- Closes the underside of a robot's battery box. Students may open it only with a tool. 300 a year.
- Datum: centre of the box's open rim, x to the rear.
- Box: 57.2 long, 33 wide outside, walls 1.6, rear corners cut off by 2. Its front wall stands higher than the rim and has two windows, 5.6 wide and 1.9 high, at 4.5 either side of the middle.
- At x 32 the box has a round boss, 7 across, with a pilot for a 2.9 mm tapping screw.
- Two cells, 14.2 across and 50 long, lie lengthwise at 7.4 either side of the middle. Their nearest surface is 0.4 inside the rim.
- Behind the box, neighbours at the lid's level leave 16.2 either side of the middle, and from x 36 on 11.5.
- On the -y side, from the front to x 0.5, the box's switch housing stands 8.4 above the rim, 16.2 from the middle.
- Load: 40 g of cells, with jolts. The cells can warm to 50 C.

One screw is enough if the far end hooks in. Two tongues, 5 wide and 1.6 thick, reach through the windows to the front wall's outer face. The lid goes on flat, slides forward 1.9 and is held by the screw at x 32, in a 3.2 hole. The ear round it is 9 across, which stays inside the room between the neighbours.

The plate is 1.6 thick and 31.8 wide, which leaves 0.3 to the switch housing and, while the lid slides, to the neighbours behind the box. It lies just inside the box's outline, save at the rear corners, where it stands out 0.6. A rib on its inner face, 44 long and 3.5 high, tapers from 6 to 1.2 and stands in the groove between the cells. It stiffens the plate along its length and stays about 0.8 clear of the cells.

PETG keeps its shape at 50 C. The lid is printed on its outer face with the rib upward, so it needs no support.

The part in build123d (millimetres):

```python
"""Battery lid. Its inner face lies on z = 0, its rib toward -z."""

from build123d import *

M3_CLEAR = 3.2
HOLDER_L = 57.2
HOLDER_WALL = 1.6
SADDLE_W = 6
SADDLE_H = 3.5
PRINT_PLAY = 0.3
DIVIDER_T = 1.2
CONTACT_X = HOLDER_L / 2 - HOLDER_WALL
LID_T = 1.6
LID_W = 31.8
LID_RIB_L = 44
LID_TONGUE_W = 5
LID_TONGUE_PITCH = 9
LID_SCREW_X = 32
LID_EAR_D = 9


def span(x0, x1, y0, y1):
    """A rectangle between these edges."""
    with BuildSketch() as area:
        with Locations(((x0 + x1) / 2, (y0 + y1) / 2)):
            Rectangle(x1 - x0, y1 - y0)
    return area.sketch


def saddle_section(root, way):
    """The rib in the groove between the cells."""
    with BuildSketch(Plane.YZ) as section:
        corners = [(-SADDLE_W / 2, root), (SADDLE_W / 2, root), (DIVIDER_T / 2, root + way * SADDLE_H), (-DIVIDER_T / 2, root + way * SADDLE_H)]
        Polygon(*corners[::way], align=None)
    return section.sketch


front = PRINT_PLAY - CONTACT_X
with BuildPart() as lid:
    with BuildSketch() as outline:
        add(span(front, HOLDER_L / 2, -LID_W / 2, LID_W / 2))
        fillet(outline.vertices(), 1)
        with Locations((HOLDER_L / 2, 0)):
            SlotCenterToCenter(2 * LID_SCREW_X - HOLDER_L, LID_EAR_D)
        with Locations((front, 0)), GridLocations(0, LID_TONGUE_PITCH, 1, 2):
            RectangleRounded(HOLDER_L + 2 * front, LID_TONGUE_W, 0.5)
    extrude(amount=LID_T)
    extrude(saddle_section(0, -1), amount=LID_RIB_L / 2, both=True)
    with Locations((LID_SCREW_X, 0)):
        Hole(M3_CLEAR / 2)

result = lid.part
```
